This lid carries and cools a robot's motor electronics, and seals a 214 mm square opening in its base. Heights count from its underside, which a squeezed gasket with spacers holds 2 mm above its seat, a 256 mm square rim with M5 threads at (±118, ±80) and (±80, ±118) mm. A 200 × 156 mm power board hangs 12 mm up, centred at y = -22. A servo board hangs below it on four posts, screwed into the lid at (±49, 9) and (±49, -79). The power board's four power modules have cooling faces 22 mm up, in a row at y = -53; a rectifier's lies 21 mm up at (-4, 20). Five M16 panel connectors sit on top at y = 68, 32 mm apart, under a box with a 206 × 74 mm foot and M4 screws at (±95, 68 ± 26). A mains filter hangs inside at (22, 89) by M4 screws 104 mm apart, and a temperature sensor screws in at (90, 68). There is no fan, and it is hosed daily. 150 a year.

Without a fan the lid itself must be the heat sink, so it is one aluminium casting. Sand suits 150 a year and a 254 mm square.

The roof is 8 mm thick. Thirteen fins stand over the modules, 122 mm long and 21 mm high, 6 mm thick at the root. The 11 mm gaps let air rise and a water jet reach the bottom. Beside them stands a raised pad, milled flat for the connectors and the foot of their box.

Inside, one long pad meets all four modules and a square one the rectifier. They are milled to 22 and 21 mm, so each cooling face touches metal while the board rests on bosses at 12 mm. More bosses of that height carry the servo board's posts, the filter, the temperature sensor and the earth screws. The rectifier's M4 hole ends only 1.3 mm under the top of the plain roof, and sand casting can take 1 mm of that, so water could get in there. A boss 10 mm wide and 3 mm high therefore stands on the roof over this hole, and leaves 4.3 mm of metal above it. The flange is 8 mm thick with eight 5.5 mm holes. The outside is painted black, which radiates heat better than bare metal.

The part in build123d (millimetres):

```python
"""Amplifier chassis."""

import math
from build123d import *

HATCH_RIM = 256
PITCH = {3: 0.5, 4: 0.7, 5: 0.8, 6: 1, 8: 1.25, 10: 1.5, 12: 1.75, 16: 2}
TAP_DRILL = {3: 2.5, 4: 3.3, 5: 4.2, 6: 5, 8: 6.8, 10: 8.5, 12: 10.2, 16: 14}
CHASSIS_FLANGE, CHASSIS_W, CHASSIS_ROOM, CHASSIS_CEILING, CHASSIS_ROOF, CHASSIS_H = 8, 224, 210, 24, 32, 53
FIN_T, FIN_PITCH, FINS, FIN_FROM, FIN_TO = 6, 17, 13, -104, 18
SOCKET_Y, SOCKET_XS, SOCKET_PAD = 68, (-64, -32, 0, 32, 64), 35  # mains, 24 V, stop circuit, servo bus, I/O
INLET_FRAME_L = 206
INLET_FRAME_W = 74
INLET_SCREWS = [(x, y) for x in (-95, 95) for y in (-26, 26)]
CHASSIS_EARTH = (-90, 68)
BOND_EARTH = (-46, 92)
SINK_SENSOR_AT = (90, 68)
EMC_AT = (22, 89)
EMC_HOLES = 104
POWER_Y = -22
POWER_Z = 12
SERVO_AT = 13  # from the power board's middle to the servo board's, along the power board's y
SERVO_SCREWS = [(x, y) for x in (-49, 49) for y in (-44, 44)]
POWER_POSTS = [(x, y + SERVO_AT) for x, y in SERVO_SCREWS]
POWER_SCREWS = [(x, y) for x in (-95, 0, 95) for y in (-73, 73)]
MODULES = [(x, 31) for x in (-73.5, -24.5, 24.5, 73.5)]
MODULE_W = 22
MODULE_RISE = 10
MODULE_SLOTS = [(-19.65, -0.85), (19.65, -0.85)]
RECTIFIER_AT = (-4, -42)
RECTIFIER_W = 28.6
RECTIFIER_RISE = 9
RECTIFIER_BOSS_D, RECTIFIER_BOSS_H = 10, 3  # on the roof, keeps water out of the rectifier's screw hole


def half_section(points, plane=Plane.XZ):
    """The sketch of a turned shape from (diameter, height) points."""
    with BuildSketch(plane) as sketch:
        with BuildLine():
            Polyline(*[(d / 2, z) for d, z in points], close=True)
        make_face()
    return sketch.sketch


def panel(w, h, r, plane=Plane.XY, at=(0, 0)):
    """The sketch of a rounded rectangle."""
    with BuildSketch(plane) as sketch:
        with Locations(at):
            RectangleRounded(w, h, r)
    return sketch.sketch


def holes(d, start, end, points=((0, 0),), plane=Plane.XY, lead=0):
    """Holes in the piece in hand, with a lead-in chamfer at their start."""
    way = math.copysign(1, end - start)
    mouth = [(d + 2 * lead, start), (d, start + way * lead)] if lead else [(d, start)]
    cutter(mouth + [(d, end), (0, end), (0, start)], points, plane)


def tapped(d, start, depth, points=((0, 0),), plane=Plane.XY):
    """Blind metric threads, with the tap drill's run-on and point; depth is signed."""
    way, core = math.copysign(1, depth), TAP_DRILL[d]
    floor = start + depth + way * 3 * PITCH[d]
    cutter([(d, start), (d, start + depth), (core, start + depth), (core, floor), (0, floor + way * 0.18 * core), (0, start)], points, plane)


def cutter(outline, points, plane):
    tool = Solid.revolve(half_section(outline).face(), 360, Axis.Z)
    add([plane.location * Pos(x, y) * tool for x, y in points], mode=Mode.SUBTRACT)


CHASSIS_SCREWS = [p for a in (-118, 118) for b in (-80, 80) for p in ((a, b), (b, a))]


def under_chassis(points):
    """Points of the power board, which hangs face down, in the chassis."""
    return [(x, POWER_Y - y) for x, y in points]


MODULE_SCREWS = [(x + dx, y + dy) for x, y in MODULES for dx, dy in MODULE_SLOTS]
SOCKETS = [(x, SOCKET_Y) for x in SOCKET_XS]
INLET_HOLES = [(x, SOCKET_Y + y) for x, y in INLET_SCREWS]
EMC_EARS = [(-EMC_HOLES / 2, 0), (EMC_HOLES / 2, 0)]
CHASSIS_BOSSES = [*under_chassis(POWER_SCREWS + POWER_POSTS), CHASSIS_EARTH, BOND_EARTH, SINK_SENSOR_AT, *[(EMC_AT[0] + x, EMC_AT[1]) for x, _ in EMC_EARS]]
MODULE_PAD = (204, MODULE_W + 2, 4, under_chassis([(0, MODULES[0][1])])[0])
RECTIFIER_PAD = (RECTIFIER_W + 2, RECTIFIER_W + 2, 4, under_chassis([RECTIFIER_AT])[0])
COOLING_PADS = ((MODULE_PAD, MODULE_RISE), (RECTIFIER_PAD, RECTIFIER_RISE))


def chassis_casting(stock=0):
    with BuildPart() as chassis:
        rim = panel(HATCH_RIM - 2, HATCH_RIM - 2, 15)
        extrude(rim, CHASSIS_FLANGE, taper=3)
        if stock:
            extrude(rim, -stock, taper=-3)
        extrude(panel(CHASSIS_W, CHASSIS_W, 14, Plane.XY.offset(CHASSIS_FLANGE)), CHASSIS_ROOF - CHASSIS_FLANGE, taper=3)
        fillet(chassis.edges().group_by(Axis.Z)[-1], 3)
        for k in range(FINS):
            fin = panel(FIN_T, FIN_TO - FIN_FROM, 2.5, Plane.XY.offset(CHASSIS_ROOF), ((k - FINS // 2) * FIN_PITCH, (FIN_FROM + FIN_TO) / 2))
            extrude(fin, CHASSIS_H - CHASSIS_ROOF, taper=2.5)
        extrude(panel(INLET_FRAME_L + 2, INLET_FRAME_W + 2, 9, Plane.XY.offset(CHASSIS_ROOF), (0, SOCKET_Y)), SOCKET_PAD + stock - CHASSIS_ROOF, taper=3)
        with BuildSketch(Plane.XY.offset(CHASSIS_ROOF)) as rectifier_boss:
            with Locations(*under_chassis([RECTIFIER_AT])):
                Circle(RECTIFIER_BOSS_D / 2)
        extrude(rectifier_boss.sketch, RECTIFIER_BOSS_H, taper=3)
        extrude(panel(CHASSIS_ROOM - 2, CHASSIS_ROOM - 2, 7, Plane.XY.offset(CHASSIS_CEILING)), -CHASSIS_CEILING - 5, taper=-3, mode=Mode.SUBTRACT)
        for (*size, at), rise in COOLING_PADS:
            extrude(panel(*size, Plane.XY.offset(CHASSIS_CEILING), at), POWER_Z + rise - CHASSIS_CEILING - stock, taper=3)
        with BuildSketch(Plane.XY.offset(CHASSIS_CEILING)) as bosses:
            with Locations(*CHASSIS_BOSSES):
                Circle(5)
        extrude(bosses.sketch, POWER_Z - CHASSIS_CEILING - stock, taper=3)
    return chassis.part


with BuildPart() as chassis:
    add(chassis_casting())
    holes(5.5, 0, CHASSIS_FLANGE, CHASSIS_SCREWS)
    holes(16, SOCKET_PAD, CHASSIS_CEILING, SOCKETS)
    tapped(4, SOCKET_PAD, -6, INLET_HOLES)
    tapped(4, POWER_Z, 10, CHASSIS_BOSSES)
    tapped(3, POWER_Z + MODULE_RISE, 6, under_chassis(MODULE_SCREWS))
    tapped(4, POWER_Z + RECTIFIER_RISE, 7, under_chassis([RECTIFIER_AT]))

result = chassis.part
```
